Guides the inner end of a telescopic robot forearm.

- Inner tube: steel, 30 mm outside.
- Outer tube: drawn steel. Its bore is 35 ±0.15 mm in the middle and ground to 35.3 mm towards both ends; the guide starts in the rear ground stretch and ends its stroke in the middle one.
- Datum: two 5 mm pins, opposite each other, stand out of the inner tube to a radius of 17 mm. They have to carry the guide along.
- Room: 30 mm behind the pins, 80 mm ahead of them at full stroke.
- Motion: 300 mm at 20 mm/s.
- Side load: 1.2 kN with the arm stretched out and loaded.
- Little grease, some dust; 25 a year.

A plain liner between the tubes is enough, and acetal slides on drawn steel with little grease. It is turned from bar.

The tightest bore sets the outside: 35 less 0.15 is 34.85 mm, so 34.6 mm still passes. The cost is 0.7 mm of play in the ground stretch. The bore is 30.1 mm, to slip over the inner tube.

Two 5 mm cross holes take the pins, which are pressed in once the guide is on the tube. They end at 17 mm radius, 0.3 mm under the liner's surface at their middle. But the ends are flat, and their rims, 2.3 mm off centre, reach √(17² + 2.3²) = 17.15 mm, which leaves 0.15 mm. The liner's slack on the inner tube can take another 0.05 mm, so the pins don't score the outer tube until about 0.1 mm has worn away on their side.

At 30 mm long, centred on the pins, 1.2 kN presses with 1,200/(30 x 34.6) = 1.2 MPa, which is mild for acetal. Chamfers of 0.6 mm help it over the step in the bore.

The part in OpenSCAD (millimetres):

```openscad
// Tail guide.

$fn = 96;

BOOM_BORE = 35;
SLIDE_D = 30;
length = 30;
hole_d = 5;

// A ring with its four edges chamfered.
module sleeve(outside, inside, length, c = 0.5) {
    a = inside / 2;
    b = outside / 2;
    z0 = -length / 2;
    z1 = length / 2;
    rotate_extrude()
        polygon([
            [a, z0 + c], [a + c, z0], [b - c, z0], [b, z0 + c],
            [b, z1 - c], [b - c, z1], [a + c, z1], [a, z1 - c]
        ]);
}

difference() {
    sleeve(BOOM_BORE - 0.4, SLIDE_D + 0.1, length, 0.6);

    // Cross hole through both walls
    rotate([0, 90, 0])
        cylinder(d = hole_d, h = BOOM_BORE, center = true);
}
```
